On an underwater arm, this piece joins the elbow joint's housing to the forearm tube and closes the tube's end. Datum: the elbow's axis, z outward along the forearm.

- Elbow housing: a flat at z 44, in a groove 32.2 wide along the elbow's axis and 4 deep. Four M6 threads, ±12 in the plane of swing and ±8 along the axis. Sea water gets in behind the flat and round the screws.
- Forearm tube: 60 across, mouth at z 56, internal thread M54 × 1.5 for 9 mm, then a 50 H8 sealing bore from 13.6 deep. It must stay dry at 3 MPa.
- Load: 115 N m of bending if the elbow stalls, and 15 N m of twist from the wrist.
- Salt water. Ten a year.

It is a plug with a foot: turned from 6061, with the tongue and screw holes milled afterwards, then anodised.

The foot's tongue is 32 wide and 5 high. It fills the elbow's groove with 0.1 mm each side and takes the wrist's twist, while the M6 screws hold the bending, up to 1.8 kN each. They go in from the dry side through a 10 mm floor, and their heads need sealing washers because the sea stands in the holes. Beside the tongue only 5 mm is left; a plate that thick, clamped at its rim, sees 0.75 × 3 × 21² / 5² = 40 MPa.

Outward, a 20 mm spigot carries the M54 × 1.5 thread and then a plain land with one O-ring groove. The gap there is 1.5 mm, which squeezes a 2 mm cord by a quarter. The spigot is bored to 42, which leaves 2.5 mm of metal under the groove. The wrist's twist also passes through the M54 thread, and one way round it would unscrew the tube and let the sea in, so the thread is put together with medium thread lock.

The part in build123d (millimetres):

```python
"""Forearm root."""

from collections import namedtuple
from math import acos, sin, tan
from build123d import *

PAD_X = 44
PAD_L = 32
PAD_HOLES = (12, 8)
PAD_STEP = 5
FORE_D = 60
FORE_THREAD = 54
FORE_BORE = 50
FORE_TUBE = (56, 223)
CLEAR = {3: 3.4, 4: 4.5, 5: 5.5, 6: 6.6, 8: 9, 10: 11}
Z = Vector(0, 0, 1)
Bore = namedtuple("Bore", "at along d depth through pitch seat sink reamed", defaults=(False, 0, None, 0, False))


def clear(at, along, m, depth, **more):
    """Clearance hole right through, for a screw of size m."""
    return Bore(Vector(at), along, CLEAR[m], depth, True, **more)


def sink(holes):
    """Cuts a table of holes. A blind thread's core hole runs three pitches deeper."""
    tools = []
    for h in holes:
        mouth = Plane(h.at, z_dir=h.along)
        tools.append(Solid.make_cylinder(h.d / 2, h.depth, mouth))
        if h.pitch and not h.through:
            tools.append(Solid.make_cylinder((h.d - h.pitch) / 2, h.depth + 3 * h.pitch, mouth))
        if h.seat:
            tools.append(Solid.make_cylinder(h.seat[0] / 2, h.seat[1], mouth))
        if h.sink:
            tools.append(Solid.make_cone(h.sink / 2 + 1, h.d / 2, (h.sink - h.d) / 2 + 1, mouth.offset(-1)))
    add(tools, mode=Mode.SUBTRACT)


def outline(points):
    """A face from its corners; a third number rounds that corner."""
    corners, ends, edges = [Vector(p[0], p[1]) for p in points], [], []
    for k, p in enumerate(points):
        here = corners[k]
        back, on = (corners[k - 1] - here).normalized(), (corners[(k + 1) % len(points)] - here).normalized()
        if len(p) > 2:
            half = acos(back.dot(on)) / 2
            run, crown = p[2] / tan(half), p[2] / sin(half) - p[2]
            ends.append((here + back * run, here + on * run, here + (back + on).normalized() * crown))
        else:
            ends.append((here, here, None))
    for k, (start, end, crown) in enumerate(ends):
        edges.append(Edge.make_line(ends[k - 1][1], start))
        if crown is not None:
            edges.append(Edge.make_three_point_arc(start, crown, end))
    face = Face(Wire(edges))
    return face if face.normal_at().Z > 0 else -face


def turn(profile):
    """Revolves a half section of (radius, z) about z."""
    revolve(Plane.XZ * outline(profile), Axis.Z)


def slab(x0, x1, y0, y1, z0, z1, mode=Mode.ADD):
    add(Solid.make_box(abs(x1 - x0), abs(y1 - y0), abs(z1 - z0), Plane((min(x0, x1), min(y0, y1), min(z0, z1)))), mode=mode)


def spigot(z, way, thread, bore):
    """Male half of a screwed closure, from its shoulder: relief, thread, and a spigot grooved for a 2 mm O-ring."""
    r, land, root = thread / 2, bore / 2 - 0.04, bore / 2 - 1.5
    steps = [(r - 1.2, 0), (r - 1.2, 3), (r, 3), (r, 8), (r - 1, 9), (land, 9), (land, 14), (root, 14), (root, 16.8), (land, 16.8), (land, 19.4), (land - 0.6, 20)]
    return [(a, z + way * b) for a, b in steps]


ROOT_FLOOR = PAD_X + 10
ROOT_HOLES = [clear((a * PAD_HOLES[0], b * PAD_HOLES[1], PAD_X), Z, 6, ROOT_FLOOR - PAD_X) for a in (-1, 1) for b in (-1, 1)]
ROOT = ([(0, PAD_X), (FORE_D / 2 - 1, PAD_X), (FORE_D / 2, PAD_X + 1), (FORE_D / 2, FORE_TUBE[0])] + spigot(FORE_TUBE[0], 1, FORE_THREAD, FORE_BORE)
        + [(21, FORE_TUBE[0] + 20), (21, ROOT_FLOOR), (0, ROOT_FLOOR)])

with BuildPart() as part:
    turn(ROOT)
    for s in (-1, 1):  # tongue that keys into the elbow's pad
        slab(-FORE_D, FORE_D, s * PAD_L / 2, s * FORE_D, PAD_X, PAD_X + PAD_STEP, Mode.SUBTRACT)
    sink(ROOT_HOLES)

result = part.part
```
